Anyone near a robotic mower must be able to stop it with a palm. The button carries a magnet, which sensors under the closed pocket floor read. Design the moving button.

Datum: pocket floor, at the button's centre; z up, y lengthwise.

- Opening in the housing: 42.6 × 64.6 mm, corners 4.5 mm. Its lower edge, 2.2 mm wide and at z = 13.5, holds the button in. The collar round it ends near z = 27.5; the button must stand clearly above.
- Travel: 6 mm down, onto two lengthwise ribs at x = ±15, 1.7 mm thick, tops at z = 5.5.
- Two springs at y = ±19: 9 mm outside, 0.7 mm wire, 19 mm long at rest.
- Magnet: 8 × 3 mm, on the centre, lower face about 6 mm above the floor at rest.
- Two guide ribs leave 12.4 to 12.7 mm along y, up to z = 15.
- Palm load 200 N; sun and rain; 4,000 a year.

A palm may land off centre, so the button needs guidance at its rim and its middle. ASA keeps its colour in sunlight, and one moulding, parted under the flange, holds every feature.

- The cap is a 42 × 64 mm shell with 2.2 mm walls. Its top stands about 10 mm above the collar.
- A 48 × 70 mm flange, 2 mm thick, reaches 2.7 mm past each side of the opening, and so catches the full 2.2 mm of its edge.
- The flange lands where the ribs cross its short ends: 200 N / (4 × 1.7 × 5 mm) is about 6 MPa if it takes the whole load. The stem's foot reaches the floor at the same 6 mm of travel.
- A central stem, 11.6 mm at its foot, runs between the guide ribs and holds the magnet, which is glued into a pocket 3.2 mm deep.
- Two posts end in 7 mm pegs that centre the 7.6 mm spring bores.
- Crossed 1.2 mm ribs tie the stem to the walls. Stem and pegs are cored to limit sink marks.

The part in CadQuery (millimetres):

```python
"""Stop button. Heights count from the ground, so the pocket floor lies at z = POCKET_FLOOR; x and y start at the button's centre."""

import math
import cadquery as cq

DRAFT, POST_DRAFT = 0.6, 1.0  # degrees, on hidden walls and ribs, and on bosses
SLOPE, POST_SLOPE = math.tan(math.radians(DRAFT)), math.tan(math.radians(POST_DRAFT))
POCKET_FLOOR = 320.5
STOP_TRAVEL = 6
STOP_FALL = 0.065
BUTTON_W, BUTTON_L, BUTTON_TOP, BUTTON_FLANGE = 42, 64, 358.3, 334
SPRING_Y = 19
SPRING_D = 9
SPRING_WIRE = 0.7
SPRING_FITTED = 19
MAGNET_D, MAGNET_T = 8, 3


def blended(points, blend):
    """A closed wire through the corner points, each corner blended over the length `blend`."""
    edges, ends, count = [], [], len(points)
    for k, p in enumerate(points):
        a, b = (p + (q - p).normalized() * blend for q in (points[k - 1], points[(k + 1) % count]))
        ends.append((a, p, b))
    for k, (a, p, b) in enumerate(ends):
        edges += [cq.Edge.makeBezier([a, p, b]), cq.Edge.makeLine(b, ends[(k + 1) % count][0])]
    return cq.Wire.assembleEdges(edges)


def facing(points):
    return sum((a.cross(b) for a, b in zip(points, points[1:] + points[:1])), cq.Vector()).normalized()


def skin(sections, blend, wall=0.0):
    """A solid lofted up through anticlockwise sections of corner points; with `wall`, the room inside it.
    The top end has a wall too, the bottom end is open."""
    sections, last = [[cq.Vector(*p) for p in s] for s in sections], len(sections) - 1
    wires = []
    for k, section in enumerate(sections):
        points, square = [], facing(section)
        for j, p in enumerate(section):
            along = ((sections[k + 1][j] - p) if k < last else (p - sections[k - 1][j])).normalized()
            if k:
                along = (along + (p - sections[k - 1][j]).normalized()).normalized()
            n1, n2 = (along.cross(e).normalized() for e in (p - section[j - 1], section[(j + 1) % len(section)] - p))
            move = (n1 + n2) * (wall / (1 + n1.dot(n2)))
            if k in (0, last):
                move = move + along * (((-wall if k else 0) - move.dot(square)) / along.dot(square))
            points.append(p + move)
        wires.append(blended(points, blend))
    return cq.Solid.makeLoft(wires, True)


def rect(w, l):
    return [(w / 2, -l / 2), (w / 2, l / 2), (-w / 2, l / 2), (-w / 2, -l / 2)]


def post(x, y, d, tip, root):
    """A round post, d across at the height `tip`, that widens toward `root`."""
    length = abs(root - tip)
    return cq.Solid.makeCone(d / 2, d / 2 + POST_SLOPE * length, length, cq.Vector(x, y, tip), cq.Vector(0, 0, root - tip))


def rib(plane, length, t, tip, root):
    """An upright rib across the plane, t thick at the height `tip`."""
    wide = t / 2 + SLOPE * (root - tip)
    return (
        cq.Workplane(plane)
        .polyline([(-t / 2, tip), (t / 2, tip), (wide, root), (-wide, root)])
        .close()
        .extrude(length, both=True)
    )


def button_body(wall):
    def level(shrink, z):
        return [(x, y, z + STOP_FALL * y * (z > BUTTON_FLANGE)) for x, y in rect(BUTTON_W - shrink, BUTTON_L - shrink)]

    sections = [level(0, BUTTON_FLANGE - 2 - wall), level(0.5, BUTTON_TOP - 8), level(5, BUTTON_TOP - 1.5), level(9, BUTTON_TOP)]
    return cq.Workplane(obj=skin(sections, 4.5, wall))


foot, seat = POCKET_FLOOR + STOP_TRAVEL, POCKET_FLOOR + SPRING_FITTED

# the flange that keeps it in
flange = (
    cq.Workplane("XY", origin=(0, 0, BUTTON_FLANGE - 2))
    .rect(BUTTON_W + 6, BUTTON_L + 6)
    .extrude(2)
    .edges("|Z")
    .fillet(6)
)
button = button_body(0).union(flange).cut(button_body(2.2))

for y, d, z in ((0, MAGNET_D + 3.6, foot), (-SPRING_Y, SPRING_D + 0.4, seat), (SPRING_Y, SPRING_D + 0.4, seat)):
    button = button.union(post(0, y, d, z, BUTTON_TOP + STOP_FALL * y - 1.2))

for plane, length in (("YZ", BUTTON_W), ("XZ", BUTTON_L)):  # tie the stem to the walls
    button = button.union(rib(plane, length, 1.2, seat + 4, BUTTON_TOP + 3).intersect(button_body(1)))

for y in (-SPRING_Y, SPRING_Y):
    button = button.union(post(0, y, SPRING_D - 2 * SPRING_WIRE - 0.6, seat - 3, seat))
for y in (-SPRING_Y, SPRING_Y):
    button = button.cut(post(0, y, 4, BUTTON_TOP + STOP_FALL * y - 2.6, seat - 4))

button = button.cut(post(0, 0, MAGNET_D - 2, BUTTON_TOP - 2.6, foot))
button = button.cut(post(0, 0, MAGNET_D + 0.05, foot + MAGNET_T + 0.2, foot))

result = button
```
